The sliding ring of a ratchet clutch, under water in a pool cleaner. Datum: floor of the output drum's cup, on the shaft axis.
- Drum: acetal, cup 32.3 mm wide. On its floor stand 40 one-way ramp teeth, 0.7 mm high, from 13 to 15.4 mm radius. Seen from the hub, the drum turns clockwise.
- Input hub: four dogs, 9.8 to 12.2 mm radius, about 3.85 mm wide here, and a 16.4 mm pilot. It rocks 20 degrees, 500 times a minute; play elsewhere takes 3 to 5 of these.
- Spring: 18.6 mm outside, about 1.6 N, seated 3.45 mm above the floor at mid-swing.
- Must push the drum one tooth on one stroke and ride over on the other, with 0.02 N m.
- A pawl holds the drum on the return. At mid-swing the drum's tooth edges then lie on the dogs' centre lines.
- Quantity: 30,000 a year.

It slides over acetal teeth all its life, so I make it of nylon, an unlike partner that wears well wet. Nylon swells in water, and the fits allow for that: 0.55 mm a side to the cup, 0.15 mm round the pilot and about 0.2 mm across each dog.

The ring is 31.2 mm across and 2.3 mm thick, injection moulded with its teeth on one face. They match the drum's: 40 of them, 0.7 mm high, with a ramp that rises over 1.53 mm, or 24.6 degrees. That is shallow enough for a light spring to let it climb. At 0.02 N m the steep sides share 0.02/0.0142 = 1.4 N.

One tooth is 9 degrees, which fits in the 15 to 17 degrees that play leaves. The teeth are set half a pitch off the dogs' centre lines. The pawl then drops in before one end of the swing and the driver before the other, so neither needs the full stroke.

CAD program (build123d, mm):

```python
"""Clutch driver. The floor of the drum's cup is at z = -43, and the hub lies toward +z.
The teeth lie half a pitch off the dogs' centre lines, so that the pawl drops in before one end of the swing and the driver before the other."""

import math
from build123d import *

DOGS, DOG_IN, DOG_OUT, DOG_W = 4, 9.8, 12.2, 4
SPRING_FOOT = -33.25
SPRING_L = 6.3
SPRING_D = 18.6
SPRING_WIRE = 0.8
RATCHET_TEETH = 40
FACE_IN, FACE_OUT, FACE_H, FACE_LAND, FACE_RAMP = 13, 15.4, 0.7, 0.25, 1.78  # ramps of under 25 degrees
DRUM_FLOOR = -43
RATCHET_STEP = 360 / RATCHET_TEETH
DRIVER_LIFT = FACE_H * (FACE_LAND + FACE_RAMP - FACE_IN * math.radians(RATCHET_STEP / 2)) / (FACE_RAMP - FACE_LAND)  # at mid-swing, on the way back
DRIVER_FACE = DRUM_FLOOR + FACE_H + DRIVER_LIFT
SPRING_PILOT = SPRING_D / 2 - SPRING_WIRE - 0.3


def face_teeth(z, way):
    """A ring of ramps that stand on z, up (1) or down (-1); their steep sides are radial."""
    with BuildPart() as teeth:
        with BuildSketch(Plane.YZ.offset(FACE_IN), mode=Mode.PRIVATE) as ramp:
            Polygon(*((-way * y, z + way * h) for y, h in ((0, -0.5), (0, FACE_H), (FACE_LAND, FACE_H), (FACE_RAMP, 0), (FACE_RAMP, -0.5))), align=None)
        tooth = extrude(ramp.sketch, amount=FACE_OUT - FACE_IN, dir=(1, 0, 0), mode=Mode.PRIVATE)
        with PolarLocations(0, RATCHET_TEETH):
            add(tooth)
    return teeth.part


seat = SPRING_FOOT - SPRING_L
with BuildPart() as driver:
    with BuildSketch(Plane.XY.offset(DRIVER_FACE)):
        Circle(FACE_OUT + 0.2)
        Circle(SPRING_PILOT + 0.15, mode=Mode.SUBTRACT)
        with PolarLocations((DOG_IN + DOG_OUT) / 2, DOGS, start_angle=180 / DOGS):
            Rectangle(DOG_OUT - DOG_IN + 0.6, DOG_W + 0.05, mode=Mode.SUBTRACT)
    extrude(amount=seat - DRIVER_FACE)
    add(face_teeth(DRIVER_FACE, -1), rotation=(0, 0, RATCHET_STEP / 2))

result = driver.part
```
